This is the air inlet of a finger bellows, and also the point where the bellows is held. Each glove has five: 150,000 a year.

Datum: the bellows' axis, with x = 0 at the rear face of the holder's wall, pointing into the bellows. That wall is 1.5 mm thick and has a side-entry slot with a 5 mm seat behind a 4.2 mm mouth; everything enters it sideways. Behind the wall a silicone tube, 3 mm bore and 5 mm outside, is pushed on. In front, the bellows begins at x = 6.6 mm with a neck of 11 mm bore and 14 mm outside. It is blow-moulded from soft TPU. The inside of the holder reaches 8.5 mm above the axis, 11 mm below it, and forward to x = 11.5 mm. There its front wall, also 1.5 mm thick, takes the neck in a slot of the same kind, with a 14 mm seat and a 12.6 mm mouth. The air is at up to 70 kPa, pressure or suction, and the bellows pushes and pulls with up to 14.6 N at each stroke. The joint has to stay airtight.

An airtight joint to soft TPU is easiest with its own kind, so this is TPU too, but hard, at 55 Shore D. Solvent then bonds the two. A spigot 10.95 mm in diameter goes 6 mm into the neck. Over its 5.4 mm of full diameter the bond carries 14.6 / 186 = 0.08 MPa.

The thrust reaches the holder through a waist, 5 mm in diameter and 1.7 mm long, which leaves 0.1 mm on each side of the wall. In front of it a 16.4 mm flange takes the push, and behind it an 8 mm collar takes the pull. The waist itself sees under 1 MPa.

The barb for the tube has a 4.35 mm ridge and a 3.5 mm tip. The air passage is 1.6 mm there, and widens to about 8 mm in the spigot, which keeps the wall there near 1.3 mm. The whole part is round and 21 mm long. The mould parts along its axis, and one stepped pin forms the bore from the wide end.

CAD program (FreeCAD, mm):

```python
"""Root fitting. Here x = 0 lies 9 mm in front of the brief's datum, the rear face of the holder's wall. The block is that holder."""

import FreeCAD as App
import Part
from FreeCAD import Vector

NECK_D = 14
NECK_BORE = 11
ROOT_CUFF = -2.4
SPIGOT_D, SPIGOT_BORE, SPIGOT_END = NECK_BORE - 0.05, NECK_BORE - 2.6, 3.6
BLOCK_WALL = 1.5
ROOT_BLOCK_X = (-9, 4)
FLANGE_D = 16.4
STEM_D = 5
FITTING_END = 17.5
PORT_BORE = 1.6
TUBE = (5, 3)
BARB_STRETCH = 0.9
BARB_STEP = 0.2


def turned(profile):
    """The solid of a profile of (x, diameter), turned about the x axis."""
    points = [Vector(x, d / 2, 0) for x, d in profile]
    face = Part.Face(Part.makePolygon(points + points[:1]))
    return face.revolve(Vector(0, 0, 0), Vector(1, 0, 0), 360)


def barb(start, end, bore):
    """Profile of a hose barb for tube of that bore."""
    step, neck = 1 if end > start else -1, bore + BARB_STRETCH + 0.05
    return [(start, neck), (end - 2.7 * step, neck), (end - 2.5 * step, neck + 2 * BARB_STEP), (end, bore + 0.5)]


# Hard TPU, 55 Shore D, solvent-bonded in the bellows' first cuff. Its flange and collar take the block's rear wall between them.
wall_out, wall_in = ROOT_BLOCK_X[0] - 0.1, ROOT_BLOCK_X[0] + BLOCK_WALL + 0.1
collar = wall_out - 1.4

result = turned([
    (-FITTING_END, PORT_BORE), *barb(collar, -FITTING_END, TUBE[1])[::-1], (collar + 0.1, STEM_D + 3), (wall_out - 0.1, STEM_D + 3.1), (wall_out, STEM_D), (wall_in, STEM_D),
    (wall_in + 0.2, FLANGE_D), (wall_in + 1.8, FLANGE_D), (wall_in + 2, NECK_D), (ROOT_CUFF, NECK_D), (ROOT_CUFF, SPIGOT_D), (SPIGOT_END - 0.6, SPIGOT_D), (SPIGOT_END, SPIGOT_D - 0.8),
    (SPIGOT_END, SPIGOT_BORE), (wall_in + 2.2, SPIGOT_BORE - 0.3), (wall_in + 1.8, PORT_BORE + 0.3)])
Part.show(result)
```
